- Holds two motor controllers upright in the air stream at the side of a quadcopter's body. Two per aircraft, 24 a year.
- Datum: body centre, on the bottom plate's upper face; x outward, z up.
- The plate is 4 mm thick and ends at x = 90. M3 screws are available at (82, ±28).
- A leg brace stands on the plate within y ±16. Below the plate, a leg socket reaches out to x = 93 down to z = −31.
- Each controller is 40 mm long, 26 mm high and 7 mm thick, weighs 26 g and is taped on by its flat back. Their middles are at y = −34, z = −9 and y = 17, z = −18.
- Leads plug in from above and are pulled by hand.
- Rotor vibration, drizzle, warm controllers.

The controllers need a flat wall just outside the leg socket, hung from a plate that ends short of it. That is one bent shape with little load, so I print it in nylon.

The wall is 2 mm thick with its inner face at x = 95, which clears the socket by 2 mm. It is 116 mm long and runs from z = −31 to 7, so both controllers lie fully on it. Two feet, 16 mm wide and 3 mm thick, pass either side of the brace to the screws. A small gusset stiffens each foot where it meets the wall, since pulling a plug bends that corner.

It is printed on end. Feet and wall then lie in the same layers, and bending at the corner doesn't pull the layers apart. There is a 10 × 22 mm slot near one end.

The part in CadQuery (millimetres):

```python
"""Controller carrier. Stands on the bottom plate by two feet and hangs down outside the leg socket."""

import cadquery as cq

M3_CLEAR = 3.4
ARM_Z, PLATE_GAP = 340, 30
FLOOR_Z = ARM_Z - PLATE_GAP / 2
CARRIER_X, CARRIER_T, CARRIER_L, CARRIER_Z, FOOT_T = 95, 2, 116, (294, 332), 3
CARRIER_SCREWS = [(82, -28), (82, 28)]

low, high = (z - FLOOR_Z for z in CARRIER_Z)
mid = (low + high) / 2

window = (
    cq.Workplane("YZ", origin=(CARRIER_X, 48, mid))
    .rect(10, 22)
    .extrude(CARRIER_T)
    .edges("|X")
    .fillet(3)
)
part = (
    cq.Workplane("YZ", origin=(CARRIER_X, 0, mid))
    .rect(CARRIER_L, high - low)
    .extrude(CARRIER_T)
    .edges("|X")
    .fillet(5)
    .cut(window)
)

for x, y in CARRIER_SCREWS:
    foot = cq.Workplane("XY", origin=(x - 6, y, 0)).box(
        CARRIER_X - x + 6, 16, FOOT_T, centered=(False, True, False)
    )
    gusset = (
        cq.Workplane("XZ", origin=(0, y, 0))
        .polyline([(x + 5, FOOT_T), (CARRIER_X, FOOT_T), (CARRIER_X, high)])
        .close()
        .extrude(8, both=True)
    )
    part = part.union(foot).union(gusset)

result = (
    part.copyWorkplane(cq.Workplane("XY", origin=(0, 0, FOOT_T)))
    .pushPoints(CARRIER_SCREWS)
    .hole(M3_CLEAR)
)
```
